Body of the electrical enclosure on a welding positioner. Flat front and rear panels, 1.5 mm thick, close its two ends and carry the switches and cable glands. A separate lid closes the side away from the machine.

Datum: the middle of the mounting face, x to the front, y up. It hangs on an upright with M5 threads at (±66, ±48). Inside, a circuit board of 130 × 106 mm goes in through the lid opening and stands on pressed-in standoffs at (-50, ±48) and (50, ±48), in 4.2 mm holes. A switch behind the front panel is 43 mm square and 48.5 mm deep. The mains earth goes to an M4 stud, welded inside on the wall that lies against the upright, at (-68, -6). The lid needs M4 threads at (±65, ±60.5) and a flat face for a gasket.

The upright is 195 mm wide, and the box may stand out 120 mm from it. Mains voltage inside; spatter and conductive grinding dust outside. 400 a year, without press tools.

Dust gets in at seams, so I want few. One blank of 1.5 mm DC01, laser cut and bent four times, makes floor, roof, bottom and two lips. The ends stay open for the panels, which are welded on all round. The earth stud is welded to the floor and needs no hole. The box is then powder coated, with the stud masked so that the earth terminals meet bare metal.

The channel is 167 mm long, so that the two panels bring it to 170. It is 140 mm high and 96.5 mm deep. That holds the board with the switch above it.

The lips turn inward, 16 mm wide. They give the gasket a flat seat along the roof and the bottom; at the two ends it presses on the panels' 1.5 mm edges, which must lie flush with the lips. The lips leave an opening of 108 mm, so the 106 mm board passes straight in. Each lip has two 5.4 mm holes for clinch nuts, because 1.5 mm sheet is too thin to tap for M4.

The floor has four 5.5 mm holes for the mounting screws and four of 4.2 mm for the standoffs. All can be reached through the lid opening.

The part in build123d (millimetres):

```python
"""Control box. Floor, roof and bottom, with a lip on the last two for the gasket and the lid's nuts."""

from build123d import *

CLEARANCE = {3: 3.4, 4: 4.5, 5: 5.5, 6: 6.6, 8: 9, 10: 11}  # ISO 273, medium
BOX_L, BOX_H, BOX_W, SHEET, SHEET_BEND = 170, 140, 100, 1.5, 1.5
LIP_W = 16
GASKET_T = 3
GASKET_SQUEEZE = 1
BOX_SCREW, BOX_SCREWS = 5, [(x, y) for x in (-66, 66) for y in (-48, 48)]
LID_SCREWS = [(x, y) for x in (-65, 65) for y in (-60.5, 60.5)]
CLINCH_HOLE = 5.4
BOARD_X = 10
STANDOFF_D = 4.2
BOARD_HOLES = [(x, y) for x in (-60, 40) for y in (-48, 48)]  # from the board's middle; a driver reaches them past the switches
STANDOFFS = [(BOARD_X + x, y) for x, y in BOARD_HOLES]
CHANNEL_L = BOX_L - 2 * SHEET
BOX_DEEP = BOX_W - SHEET - GASKET_T + GASKET_SQUEEZE


def box_floor_holes():
    with BuildSketch() as holes:
        with Locations(*BOX_SCREWS):
            Circle(CLEARANCE[BOX_SCREW] / 2)
        with Locations(*STANDOFFS):
            Circle(STANDOFF_D / 2)
    return holes.sketch


def box_end_outline():
    """In y and z; it follows the channel's bends."""
    with BuildSketch() as outline:
        RectangleRounded(BOX_H, BOX_DEEP, SHEET + SHEET_BEND, align=(Align.CENTER, Align.MIN))
    return outline.sketch


with BuildPart() as box:
    with BuildSketch(Plane.YZ):
        add(box_end_outline())
        offset(amount=-SHEET, mode=Mode.SUBTRACT)
        with Locations((0, BOX_DEEP)):
            Rectangle(BOX_H - 2 * LIP_W, LIP_W, mode=Mode.SUBTRACT)
    extrude(amount=CHANNEL_L / 2, both=True)
    extrude(box_floor_holes(), SHEET, mode=Mode.SUBTRACT)
    with Locations(*[(x, y, BOX_DEEP) for x, y in LID_SCREWS]):
        Hole(CLINCH_HOLE / 2, SHEET)

result = box.part
```
